Two of these tie the left and right legs of a cabinet base together, one at the front and one at the rear, so 6,000 are needed a year. The legs' inner faces stand 332 mm apart and must stay within 0.5 mm of that, because the drawer between them runs on slides with little side play. Each leg is 40 mm deep and bored for two 6 x 25 mm dowels, 68 mm above the floor and 12 and 28 mm from its rear face. At the rear, a thin panel stands on the rail at 77 mm above the floor, 6 to 12 mm from the leg's rear face. The drawer passes at 79 mm, and a mop needs 50 mm of clear height below. No shelf weight reaches the rail; the floor is often wet.

The length matters most here: at 332 mm it sets the drawer's opening, so the ends are sawn square to a stop. I use oak with the grain along the rail, since wood hardly changes length along its grain in damp air.

The section is 40 mm deep and 18 mm high. Full leg depth gives room for both dowels, 16 mm apart, which stop the rail from twisting as it could on a single one. With the dowels at mid-height there is 6 mm of wood above and below each hole. The holes are 13.5 mm deep for half a dowel and some glue.

Set at 59 to 77 mm above the floor, the rail carries the rear panel at the right height, passes 2 mm under the drawer and leaves 9 mm more than the mop needs. The long edges get a 1 mm radius.

The model, in CadQuery:

```python
"""Cross rail. Origin: the middle of its underside, 59 mm above the floor and 20 mm from the leg's rear face; x runs from leg to leg, z up."""

import cadquery as cq

INSIDE_W = 332
POST_D = 40
EASE = 1  # radius on the edges that a hand meets; the others are broken in sanding and drawn square
DOWEL_D = 6
DOWEL_DEEP = 13.5
CROSS_H = 18
CROSS_DOWELS = (-8, 8)

rail = (
    cq.Workplane("XY")
    .box(INSIDE_W, POST_D, CROSS_H, centered=(True, True, False))
    .edges("|X")
    .fillet(EASE)
)

# dowel holes in both ends
dowels = (
    cq.Workplane("YZ", origin=(-INSIDE_W / 2, 0, CROSS_H / 2))
    .pushPoints([(y, 0) for y in CROSS_DOWELS])
    .circle(DOWEL_D / 2)
    .extrude(DOWEL_DEEP)
)

result = rail.cut(dowels).cut(dowels.mirror("YZ"))
```
